At the aft end of an ROV's electronics hull we need a closure that stands 3.0 MPa, fixes the hull to the stern bulkhead and takes a vacuum test vent. Build rate: 30 a year, sea water service.

All positions are from the hull's axis and from the bulkhead's flat face.
- Tube: 160 mm outside; bore 152 mm for 10.5 mm, then 150 mm from 13 to 31 mm deep. Its end is 12 mm from the bulkhead. Four M4 countersunk screws enter on the diagonals, 7 mm from the tube's end.
- Bulkhead: four M5 screws on the diagonals at 69 mm radius, reaching 10 mm into this part.
- Vent: 7/16-20 UNF, 36 mm above the axis, where the bulkhead is open for fingers.
- Inside, a 118 mm wide electronics tray ends 18 mm from the bulkhead's face.

The tray leaves 18 mm, so the plate is 12 mm thick and keeps 6 mm clear. It is turned from 6061-T6 bar and hard anodised, with all threads masked, so that the M4 screws join it to the earthed tube. Over its 62 mm free radius the pressure gives 1.24 x 3.0 x (62/12)² = 99 MPa at the middle, taken as simply supported. The vent's hole raises this to about 170 MPa at its edge, against 240 MPa yield.

The M5 holes are deeper than the plate. At 69 mm radius they run on into the thick root of the spigot, so they end blind. The radial M4 threads lie on the same diagonals, 19 mm from the outer face, and pass about 3 mm behind the ends of the M5 holes.

The spigot is 30 mm long and has two grooves for 3.5 mm O-rings. The land for the M4 threads is 2 mm larger in diameter and lies between the flange and the grooves. It fills the tube's 152 mm mouth, in which the rings, 151.5 mm outside, pass the screw holes without touching them.

The model, in build123d:

```python
"""Stern cap, from the bulkhead's face: z runs along the axis into the hull, y is up in the vehicle."""

from collections import namedtuple
from math import cos, radians, sin
from build123d import *

Hull = namedtuple("Hull", "r wall bore inner flange plate length")  # bore: radius at the seals
POWER_HULL = Hull(80, 5, 75, 62, 12, 16, 183)
STERN_END = POWER_HULL._replace(plate=12)
SPIGOT_L, SPIGOT_WALL, SPIGOT_PLAY, HULL_SCREW_AT = 30, 7, 0.06, 7
MOUTH_STEP = 1
MOUTH_L = 10.5
GROOVE_W = 4.8
GROOVE_DEPTH = 2.75
GROOVES_AT = (14, 21.5)
DIAGONALS = (45, 135, 225, 315)
POWER_CAP_SCREW_R = 69
STERN_VENT_RISE = 36
PORT_THREAD = 11.11
THREADS = {3: (0.5, 2.5, 3.4), 4: (0.7, 3.3, 4.5), 5: (0.8, 4.2, 5.5), 6: (1, 5, 6.6), PORT_THREAD: (1.27, 9.9, 12)}
Bore = namedtuple("Bore", "at along d depth tap thread sink ream through", defaults=(0, 0, 0, False, False))
UP = (0, 0, 1)


def polar(r, angle):
    return r * cos(radians(angle)), r * sin(radians(angle))


def radial(r, angle, z):
    """A point on a round face, and the way in toward the axis."""
    return (*polar(r, angle), z), (*polar(-1, angle), 0)


def tapped(at, along, size, thread, through=False):
    pitch, drill, _ = THREADS[size]
    thread += 2.5 * pitch * through
    return Bore(at, along, drill, thread + 2 * pitch, size, thread, through=through)


def cutters(bores):
    """What drill, tap and countersink take away."""
    solids = []
    for b in bores:
        r = (b.tap or b.d) / 2
        mouth = [(b.sink / 2, 0), (r, b.sink / 2 - r)] if b.sink else [(r, 0)]
        thread = [(r, b.thread), (b.d / 2, b.thread)] if b.tap else []
        point = [(b.d / 2, b.depth), (0, b.depth + 0.3 * b.d)]
        with BuildPart() as cutter:
            revolve(half_section([(0, 0), *mouth, *thread, *point]), Axis.Z)
        solids.append(Plane(b.at, z_dir=b.along) * cutter.solid())
    return solids


def chamfered(points):
    """The corners of a closed outline; a third number is the chamfer at that corner."""
    out = []
    for before, corner, after in zip([points[-1], *points], points, [*points[1:], points[0]]):
        here = Vector(corner[:2])
        ends = [here + (Vector(p[:2]) - here).normalized() * corner[2] for p in (before, after)] if len(corner) > 2 else [here]
        out += [(p.X, p.Y) for p in ends]
    return out


def outline(points, plane=Plane.XY):
    """A closed outline; a third number is the radius at that corner."""
    turn = sum(a[0] * b[1] - b[0] * a[1] for a, b in zip(points, [*points[1:], points[0]]))
    with BuildSketch(plane) as sketch:
        Polygon(*[p[:2] for p in points[::1 if turn > 0 else -1]], align=None)
        for x, y, *radius in points:
            if any(radius):
                fillet(sketch.vertices().sort_by_distance((x, y))[0], radius[0])
    return sketch.sketch


def half_section(profile, grooves=()):
    """Half the section of a turned piece: corners (r, z, chamfer) and grooves (root r, mouth r, from, to)."""
    with BuildSketch(Plane.XZ) as sketch:
        add(outline(chamfered(profile)))
        for root, mouth, start, end in grooves:
            with Locations(((root + mouth) / 2, (start + end) / 2)):
                Rectangle(abs(mouth - root), end - start, mode=Mode.SUBTRACT)
    return sketch.sketch


def spigot(hull, z):
    """From the shoulder at z, over the screws' land, the seals' land and the lead-in, to the bore."""
    r, step, end, thin = hull.bore - SPIGOT_PLAY, z + MOUTH_L - 0.5, z + SPIGOT_L, hull.bore - SPIGOT_WALL
    return [(hull.r, z, 0.5), (r + MOUTH_STEP, z), (r + MOUTH_STEP, step), (r, step + MOUTH_STEP), (r, end - 2), (r - 0.7, end), (thin, end, 0.5),
            (thin, step + 6), (hull.inner, step + 1)]


def ring_grooves(hull, z):
    return [(hull.bore - GROOVE_DEPTH, hull.bore, z + at, z + at + GROOVE_W) for at in GROOVES_AT]


def spigot_bores(hull, z):
    return [tapped(*radial(hull.bore + MOUTH_STEP, a, z + HULL_SCREW_AT), 4, 14.2 - hull.wall) for a in DIAGONALS]


def port(x, y, plate_t):
    return tapped((x, y, 0), UP, PORT_THREAD, plate_t, True)


def cap_profile(hull):
    return [(0, 0), (hull.r, 0, 1), *spigot(hull, hull.flange), (hull.inner, hull.plate, 2), (0, hull.plate)]


def mount_bores(r, angles):
    return [tapped((*polar(r, a), 0), UP, 5, 11.3) for a in angles]


STERN_CAP_BORES = [*mount_bores(POWER_CAP_SCREW_R, DIAGONALS), port(0, STERN_VENT_RISE, STERN_END.plate), *spigot_bores(POWER_HULL, POWER_HULL.flange)]
profile = cap_profile(STERN_END)
grooves = ring_grooves(STERN_END, STERN_END.flange)
bores = STERN_CAP_BORES

with BuildPart() as part:
    revolve(half_section(profile, grooves), Axis.Z)
    if bores:
        add(cutters(bores), mode=Mode.SUBTRACT)

result = part.part
```
